Inside the foot of a scooter handlebar, a plastic catch pokes out through the tube's side. It needs a spring that pushes it out and also carries it, since nothing else guides it.

Origin on the tube's axis, level with the catch's middle:
- The bore is 23.8 mm, smooth, with no seat or hole on the far side. It is free for 150 mm upward.
- The catch will be moulded round the spring's end. It wants a straight bit of wire 4 mm long, pointing outward at zero height, and the upright wire 9.9 mm from the axis on the catch's side.
- The catch moves in by 12 mm when pressed flush.

Push: 5 to 10 N with the catch out, and not above 20 N when flush. Rain gets in. 200,000 a year.

With a smooth bore there is no seat for a coil, so the spring is a narrow upright V of 2.4 mm wire that wedges itself across the tube. One leg ends in the hook for the catch; the other runs back down and bears on the far wall, 9 mm above the hook.

Long legs keep the stress down. The held leg is 90 mm, and with the 5 mm bend the whole spring stands about 101 mm high. The catch's 12 mm then turns the leg by only 7.3°.

The V is bent 9° wider than it sits. That gives about 7 N with the catch out and 13 N when flush. At the bend, 13 N × 95 mm / 1.36 mm³ = 910 MPa, and roughly 1,100 to 1,200 MPa with the effect of the curve, which spring steel bears.

The wire is bent in one plane and zinc coated against rain.

The model, in FreeCAD:

```python
"""Catch spring."""

import math

import FreeCAD as App
import Part
from FreeCAD import Vector

TUBE_D = 28.575
TUBE_WALL = 2.4
TUBE_BORE_R = TUBE_D / 2 - TUBE_WALL
CATCH_BASE = (9.5, 4)
HOOK_L = 4  # the wire's hooked end, on which the catch is moulded
CATCH_SPRING = (2.4, 90, 5, 7, 9)


def spring_path(spring, bore_r, base):
    """Hook, held leg, bend, and a free leg that reaches the far wall."""
    wire, leg, radius, angle, _ = spring
    x = bore_r - base[1] / 2 + radius
    a = math.radians(angle)
    bend_end_x = x - 2 * radius - radius * math.cos(a)
    free_leg = (bend_end_x + bore_r - wire / 2) / math.sin(a)

    hook_end = Vector(x + HOOK_L, 0, 0)
    hook_start = Vector(x, 0, 0)
    hook_mid = Vector(
        x - radius * math.sin(math.pi / 4), 0, radius * (1 - math.cos(math.pi / 4))
    )
    leg_bottom = Vector(x - radius, 0, radius)
    leg_top = leg_bottom + Vector(0, 0, leg)
    bend_top = leg_top + Vector(-radius, 0, radius)
    bend_end = Vector(bend_end_x, 0, leg_top.z + radius * math.sin(a))
    free_end = bend_end + Vector(-math.sin(a), 0, -math.cos(a)) * free_leg

    return Part.Wire([
        Part.LineSegment(hook_end, hook_start).toShape(),
        Part.Arc(hook_start, hook_mid, leg_bottom).toShape(),
        Part.LineSegment(leg_bottom, leg_top).toShape(),
        Part.Arc(leg_top, bend_top, bend_end).toShape(),
        Part.LineSegment(bend_end, free_end).toShape(),
    ])


spring = CATCH_SPRING
path = spring_path(CATCH_SPRING, TUBE_BORE_R, CATCH_BASE)

profile = Part.Wire(
    Part.Circle(path.Vertexes[0].Point, Vector(1, 0, 0), spring[0] / 2).toShape()
)
result = path.makePipeShell([profile], True, False)
Part.show(result)
```
